A diffusion pump needs a flange at the top of its backing pipe, to bolt to the customer's flat flange. Depths are from the sealing face.

- Standard: old-series JIS B 2290 VG25, 90 mm outside, 8 mm thick, four 10 mm holes on a 70 mm circle.
- Seal: O-ring V-40, 4 mm cord, in a groove of 40 mm inside and 50 mm outside diameter on this flange. The cord is to be squeezed by 25%.
- Pipe: 33.7 mm outside, bored to 29 mm, ending 4 mm below the sealing face. The joint must be vacuum tight.
- A baffle 28.6 mm across is lifted out through the flange for cleaning.
- Exposure: oil vapour, acetone, alcohol.
- Quantity: 200 a year.

The standard settles the outline, so the choices lie in the seal and the pipe joint. The flange is turned from 304 bar and then drilled; 304 welds to a stainless pipe and stands the solvents.

A raised face, 58 mm across and 1 mm high, meets the mating flange. With the faces closed, a groove 3 mm deep squeezes the 4 mm cord by exactly 25%, however hard the bolts are pulled.

From below, a socket of 34.3 mm, 4 mm deep, takes the pipe with 0.6 mm play and sets its height. The bore above is 29 mm, flush with the pipe, so the baffle slides through. The socket stops 1 mm below the level of the groove floor and 2.85 mm inside it, so the two never meet.

The pipe's end is TIG welded to the flange from inside, all round, so that no crevice is open to the vacuum. Welding distorts a thin flange, and the bead would stop the baffle, which has only 0.2 mm to spare all round. So the seal face, the groove and the 29 mm bore across the weld are finished afterwards. The outer edges have 0.5 mm chamfers.

The model, in build123d:

```python
"""Foreline flange: z = 0 is the underside, where the pipe enters; the sealing face is at z = 8."""

from collections import namedtuple
from build123d import *

PIPE_D = 33.7
RISER_BORE = 29
WELD_PLAY = 0.6
Flange = namedtuple("Flange", "d thick face_d face_h pcd holes hole_d groove_d bore socket_d socket_h")  # weld socket
VG25 = Flange(90, 8, 58, 1, 70, 4, 10, 40, RISER_BORE, PIPE_D + WELD_PLAY, 4)
GROOVE_W, GROOVE_H, EDGE = 5, 3, 0.5
UP = (Align.CENTER, Align.CENTER, Align.MIN)
size = VG25

with BuildPart() as ring:
    Cylinder(size.d / 2, size.thick - size.face_h, align=UP)
    chamfer(ring.edges().filter_by(GeomType.CIRCLE), EDGE)
    Cylinder(size.face_d / 2, size.thick, align=UP)
    Hole(size.bore / 2)
    Cylinder(size.socket_d / 2, size.socket_h, align=UP, mode=Mode.SUBTRACT)
    with BuildSketch(Plane.XY.offset(size.thick)):
        Circle(size.groove_d / 2 + GROOVE_W)
        Circle(size.groove_d / 2, mode=Mode.SUBTRACT)
    extrude(amount=-GROOVE_H, mode=Mode.SUBTRACT)
    with PolarLocations(size.pcd / 2, size.holes, 180 / size.holes):
        Hole(size.hole_d / 2)

result = ring.part
```
